- Pushes a small model aeroplane from behind the left wing. It turns clockwise seen from behind.
- Wanted: 0.3 N of thrust at standstill.
- Motor: 1.1 mN·m at 31,700 rpm, 4 mN·m at stall.
- Datum: the motor's rear-facing end. A plain 1.00 mm steel shaft stands out 5 mm; a 3 mm boss round it stands out 0.5 mm.
- The wing's trailing edge lies about 4 mm or more ahead of the datum across the disc.
- It meets grass, and sometimes fingers, so it should bend before it breaks.
- The factory fits it by hand press, with nothing else to hold it.
- 50,000 a year.

The motor gives 0.0011 × 3,320 = 3.65 W. For 0.3 N at standstill a 55 mm disc needs 2.15 W in theory, or 59 percent of that. Even this is a lot for a small blade, and the thrust may fall slightly short. A 45 mm disc would need 2.6 W, or 72 percent, which I don't expect from so small a blade. So the diameter is 55 mm, with two blades up to 8.1 mm wide and a pitch of 35 mm at three quarters of the radius.

PP bends and recovers when it strikes something. At full speed each blade pulls with about 22 N on 5 mm² near the hub, or 4.4 MPa, which PP holds. The blades thin from 1.5 mm to 0.8 mm at the tip, with 0.5 mm edges that will fill.

The 4 mm hub grips the shaft over nearly 4 mm. Its bore is 0.95 mm, held to +0.01/−0.05, so it is always tight. If creep leaves only 10 MPa of pressure, it still holds about 11 mN·m, well over stall.

The model, in build123d:

```python
"""Left propeller."""

import functools
import math
from build123d import *

HUB_D, HUB_L, HUB_BORE = 4, 5.4, 0.95
BLADE = [(1.2, 2.6, 1.5), (4, 3.7, 1.4), (7, 5.5, 1.2), (10, 7, 1.1), (13, 7.8, 1.0), (16, 8.1, 1.0), (19, 8, 1.0), (22, 7.5, 0.95),
         (24.5, 6.7, 0.9), (26.3, 5.5, 0.9), (27.5, 3.6, 0.8)]  # radius, width seen along the shaft, thickness
BLADE_TWIST, BLADE_EDGE = 7, 0.5  # gives a pitch of 35 at three quarters of the radius


def lead_in(x, y, d, z, way, size=0.3):
    """The chamfer at the mouth of an upright hole of diameter d that runs from z along way (1 or -1)."""
    return Solid.make_cone(d / 2 + size, d / 2 - 0.2, size + 0.2, Plane((x, y, z), x_dir=(1, 0, 0), z_dir=(0, 0, way)))


def blade_slope(r):
    return BLADE_TWIST / (r + 5)


def blade_section(r, width, thick):
    slope = blade_slope(r)
    tall = thick * math.hypot(1, slope)
    point = lambda u, up: Vector(r, u * width / 2, u * width / 2 * slope + up)
    face = lambda s, swell: [point(u, s * BLADE_EDGE / 2 + (tall - BLADE_EDGE) * swell * (1 - u * u) * (1 + 0.3 * u)) for u in (-1, -0.6, 0, 0.6, 1)]
    back, front = face(-1, -0.15), face(1, 0.85)
    return Wire([Edge.make_spline(front, parameters=[0, 1, 2.5, 4, 5]), Edge.make_line(front[-1], back[-1]),
                 Edge.make_spline(back[::-1], parameters=[0, 1, 2.5, 4, 5]), Edge.make_line(back[0], front[0])])


@functools.cache
def make_left_propeller():
    """The origin is the middle of the hub, 3.7 mm behind the motor's rear-facing end. z points forward; it turns right-handed about z."""
    blade = Solid.make_loft([blade_section(*row) for row in BLADE])
    with BuildPart() as propeller:
        Cylinder(HUB_D / 2, HUB_L)
        fillet(propeller.edges().sort_by(Axis.Z)[0], 0.8)
        add([blade, blade.rotate(Axis.Z, 180)])
        Cylinder(HUB_BORE / 2, HUB_L, mode=Mode.SUBTRACT)
        add(lead_in(0, 0, HUB_BORE, HUB_L / 2, -1), mode=Mode.SUBTRACT)
    return propeller.part


result = make_left_propeller()
```
